A seabed station hangs from one upright steel rod, 24 mm across, that must turn freely. The rod comes up through a 25 mm hole in a painted steel cross-bar, 40 mm wide and 20 high. Design the part on top of this bar that steadies the rod and keeps it off the steel. When the crane wire snatches sideways, the rod pushes on it with up to 3.2 kN, in any horizontal direction. Two M8 x 35 screws come up through 9 mm holes in the bar, 80 mm to either side of the rod's axis. The rod is put in from above and may be drawn out again for service. Seawater, and two parts a year.

In the bar's 25 mm hole the rod has only 0.5 mm of room, so the guide has to catch it sooner. Its bore is 24.2 mm, 0.1 mm clear all round. In a full snatch the block can still slip by the screws' 0.5 mm of play, so the rod can move 0.1 + 0.5 = 0.6 mm. A push across the bar also bends the block by some 0.2 mm between its screws, at acetal's stiffness of 2,800 MPa, and shears it by 0.1 mm, which makes 0.6 + 0.2 + 0.1 = 0.9 mm. That is 0.4 mm more than its room, and in a 25 mm hole it would touch the bar. A tighter bore can't cure this, since the screws' play alone uses up the room. The bar's designer is therefore asked to open the rod's hole from 25 to 27 mm. The rod then has 1.5 mm of room all round, and stays 1.5 - 0.9 = 0.6 mm off the steel in a snatch. Until the hole is opened, the guide doesn't keep the rod off the steel in a snatch. Acetal lets the wet rod turn without grease and can't corrode.

A height of 26 mm gives a bearing pressure of 3,200 / (24 x 26) = 5.1 MPa, which acetal carries easily. It also gives depth for the screws: 15 mm of each M8 stands above the bar, in a thread 17 mm deep that stays closed at the top.

The block is 220 mm long, so there are 26 mm of plastic beyond each screw. It is 60 mm wide, which leaves about 18 mm beside the bore for pushes across the bar. The bore's upper mouth is chamfered to lead the rod in.

All of this comes out of flat plate: the outline and bore are routed, and the two threads are tapped from below.

CAD program (FreeCAD, mm):

```python
"""Rod guide."""

import FreeCAD as App
import Part
from FreeCAD import Vector

SIDES = (-1, 1)
PORT = 12.7  # 1/2-20 UNF
PITCH = {3: 0.5, 4: 0.7, 5: 0.8, 6: 1, 8: 1.25, 10: 1.5, 12: 1.75, 16: 1.5, 18: 1, 20: 2.5, 25: 1, PORT: 1.27}
RUN_OUT = 3  # pitches of core hole under a blind thread
MOUTH = 0.5  # lead-in of the bore
POINT = 0.3  # height of a 118 degree drill point, in diameters
GUIDE, GUIDE_BOLT = (220, 60, 26), 80
ROD_D = 24


def half_section(points):
    """The section of a turned piece: corners (r, z)."""
    corners = [Vector(r, 0, z) for r, z in points]
    return Part.Face(Part.makePolygon(corners + corners[:1]))


def core(size):
    """The tap drill of a thread."""
    return round((size - PITCH[size]) * 20 + 0.01) / 20


def tapped(size, depth):
    """A blind thread, with its core hole and the drill's point under it."""
    r, bottom = core(size) / 2, -depth - RUN_OUT * PITCH[size]
    section = half_section([(0, 0), (size / 2, 0), (size / 2, -depth), (r, -depth), (r, bottom), (0, bottom - 2 * POINT * r)])
    return section.revolve(Vector(0, 0, 0), Vector(0, 0, 1), 360)


def lead_in(d, z):
    """The chamfer at the mouth of a bore."""
    return Part.makeCone(d / 2 - MOUTH, d / 2 + MOUTH, 2 * MOUTH, Vector(0, 0, z - 2 * MOUTH))


guide = Part.makeBox(*GUIDE, Vector(-GUIDE[0] / 2, -GUIDE[1] / 2, 0))
guide = guide.makeFillet(6, [e for e in guide.Edges if e.BoundBox.ZLength > 1])
guide = guide.cut(Part.makeCylinder(ROD_D / 2 + 0.1, GUIDE[2] + 2, Vector(0, 0, -1)))
guide = guide.cut(lead_in(ROD_D + 0.2, GUIDE[2]))
for side in SIDES:
    place = App.Placement(Vector(side * GUIDE_BOLT, 0, 0), App.Rotation(Vector(1, 0, 0), 180))
    guide = guide.cut(tapped(8, 17).transformed(place.toMatrix()))

result = guide
Part.show(result)
```
